The stroke of an air cylinder is set by a nut on its rear rod. Please design it.

The rod has 49 mm of M12x1.25 thread up to its tip. The thread starts at a 14 mm shoulder with a 2.5 mm relief; take that shoulder as datum. Towards the cylinder the rod is 16 mm thick.

The nut's front face carries a 31.5 mm bumper. That face must stand 32 mm ahead of the shoulder at the shortest stroke and 2 mm ahead at the longest. At both, a 7 mm lock nut, 17 mm across flats, must fit on the thread behind it. The bumper has a spigot 20 mm wide and 5 mm long, with a 21 mm barb 3.1 mm from the face.

Thrust is 1,056 N. A fitter holds the nut while he works the lock nut. 20,000 a year.

To reach 32 mm ahead of its thread, the nut must be a long sleeve that slides over the thick part of the rod. A 20 mm counterbore, 32 deep, clears the rod by 2 mm and receives the bumper's spigot. At the shortest stroke its floor meets the shoulder, which ends the adjustment.

Behind it come 12 mm of thread, so the nut is 44 mm long. At the longest stroke the lock nut then ends level with the rod's tip. At the shortest, the relief leaves 9.5 mm engaged.

The outside is 32 mm, enough to back the bumper. The rear 10 mm are milled to a 29 mm hexagon for a spanner. A groove 21 mm across holds the barb. Free-cutting steel suits so much turning; zinc protects it.

The part in CadQuery (millimetres):

```python
"""Stop nut. z = 0 is its front face, not the rod's shoulder; +z points to the rod's tip."""

import math

import cadquery as cq

ADJUST = 30
BREAK = 0.5
ROD_THREAD = 12
STOP_D, STOP_L, STOP_KEY, STOP_KEY_L, STOP_END_D, STOP_CHAMFER_L = 32, 44, 29, 10, 28.5, 1  # held by a 29 mm or adjustable spanner
STOP_BORE, STOP_BORE_L = 20, ADJUST + 2
BARB_GROOVE = (STOP_BORE + 1, 2, 4)  # diameter, width, middle


def groove(outside, width, middle):
    return cq.Workplane("XY").workplane(offset=middle - width / 2).circle(outside / 2).extrude(width)


nut = (
    cq.Workplane("XZ")
    .polyline([(0, STOP_L), (STOP_END_D / 2, STOP_L), (STOP_D / 2, STOP_L - STOP_CHAMFER_L), (STOP_D / 2, 0), (0, 0)])
    .close()
    .revolve(360, (0, 0, 0), (0, 1, 0))
    .faces("<Z")
    .workplane(origin=(0, 0, 0))
    .cboreHole(ROD_THREAD, STOP_BORE, STOP_BORE_L)
    .faces("<Z")
    .edges()
    .chamfer(BREAK)
    .cut(groove(*BARB_GROOVE))
)

key = (
    cq.Workplane("XY")
    .workplane(offset=STOP_L)
    .circle(STOP_D)
    .polygon(6, STOP_KEY / math.cos(math.pi / 6))
    .extrude(-STOP_KEY_L)
)

result = nut.cut(key)
```
